Where a drone's motor leads come in from a moving hinge, something must hold their sheath so that no pull reaches the solder joints. Measured from the axis of a hexagon standoff, 5.5 mm across flats and 20 high between two plates, the side panel's inner face lies 3.6 mm outboard, parallel to two of the flats. The sheath runs fore and aft 6.5 mm inboard; it is 2.6 wide and 6.4 high, with its middle 8.3 above the lower plate. At the two front standoffs a circuit board begins 12.5 mm inboard; at the two rear ones it comes to 6 mm inboard, but ends 3 mm forward of the standoff's axis. The leads are laid in from above, before the upper plate goes on. 2,000 are needed a year.

The standoff is already there, so the clamp slips over it and needs no screw. Its hexagonal hole is 5.8 mm across flats, which stops it from turning, and its flat outer side leans on the panel. At 19.7 mm high it fits between the plates with 0.3 to spare, so it can't ride up.

A jaw 4 mm wide reaches inboard to 9.5 mm, clear of the board: by 3 mm at the front standoffs, and at the rear ones by 1 mm, since it reaches only 2 mm forward of the axis. Its slot is 2.3 mm wide for a 2.6 mm sheath, so it pinches by 0.3. The slot is open at the top with a widened mouth, and its floor lies at the sheath's lower edge, 5.1 mm up.

I print it in PA12 powder. Nylon is tough enough for walls of about 1 mm at the hexagon's corners, and printing spares a mould for so small a piece. A 3.3 mm slit opens the hexagon toward the panel.

The model, in FreeCAD:

```python
"""Lead clamp. It slips over a standoff, leans on the side panel and pinches the sheath of a motor's leads, so that the hinge can't pull at their solder."""

import math
import FreeCAD as App
import Part
from FreeCAD import Vector


def cos(a):
    return math.cos(math.radians(a))


def sin(a):
    return math.sin(math.radians(a))


def polar(r, a):
    return Vector(r * cos(a), r * sin(a), 0)


BAY = 20
STANDOFFS = [(30, -68), (30, 60), (39, 78.5)]  # on each side
STANDOFF_AF = 5.5
PANEL_T = 2
PANEL_X = 35.6
WIRE_D = 1.8
WIRE_PITCH = 1.9
LANE_X, LANE_Z = 23.5, -1.7  # a motor's three leads run one over the other beside the standoffs
SHEATH_T = 0.35
CLAMP_W, CLAMP_SLIT, CLAMP_PLAY, JAW_X, JAW_W, JAW_H, JAW_SQUEEZE = 8.6, 3, 0.3, 20.5, 4, 13, 0.3

SHEATH_W, SHEATH_H = WIRE_D + 2 * SHEATH_T + 0.1, WIRE_D + 2 * WIRE_PITCH + 2 * SHEATH_T + 0.1

x, gap = STANDOFFS[0][0], SHEATH_W - JAW_SQUEEZE
height = BAY - CLAMP_PLAY

clamp = Part.makeBox(PANEL_X - PANEL_T - x + CLAMP_W / 2, CLAMP_W, height, Vector(-CLAMP_W / 2, -CLAMP_W / 2, 0))
clamp = clamp.makeFillet(1, [e for e in clamp.Edges if e.BoundBox.ZLength > height / 2])

corner_r = (STANDOFF_AF + CLAMP_PLAY) / 2 / cos(30)
hexagon = Part.makePolygon([polar(corner_r, a) for a in (30, 90, 150, 210, 270, 330, 30)])
standoff = Part.Face(hexagon).extrude(Vector(0, 0, height))
slit_w = CLAMP_SLIT + CLAMP_PLAY
slit = Part.makeBox(CLAMP_W, slit_w, height, Vector(0, -slit_w / 2, 0))
clamp = clamp.cut(standoff).cut(slit)

jaw = Part.makeBox(x - JAW_X - CLAMP_W / 2, JAW_W, JAW_H, Vector(JAW_X - x, -JAW_W / 2, 0))
clamp = clamp.fuse(jaw).removeSplitter()

lane, r = LANE_X - x, gap / 2
bottom = BAY / 2 + LANE_Z - (SHEATH_H - gap) / 2
lead_in = r + 0.6


def at(u, z):
    return Vector(lane + u, -JAW_W / 2, z)


arc = Part.Arc(at(-r, bottom), at(0, bottom - r), at(r, bottom)).toShape()
sides = Part.makePolygon([
    at(r, bottom),
    at(r, JAW_H - 0.6),
    at(lead_in, JAW_H),  # lead-in
    at(0, JAW_H + lead_in),
    at(-lead_in, JAW_H),
    at(-r, JAW_H - 0.6),
    at(-r, bottom),
])
groove = Part.Face(Part.Wire([arc] + sides.Edges)).extrude(Vector(0, JAW_W, 0))

result = clamp.cut(groove).removeSplitter()
Part.show(result)
```
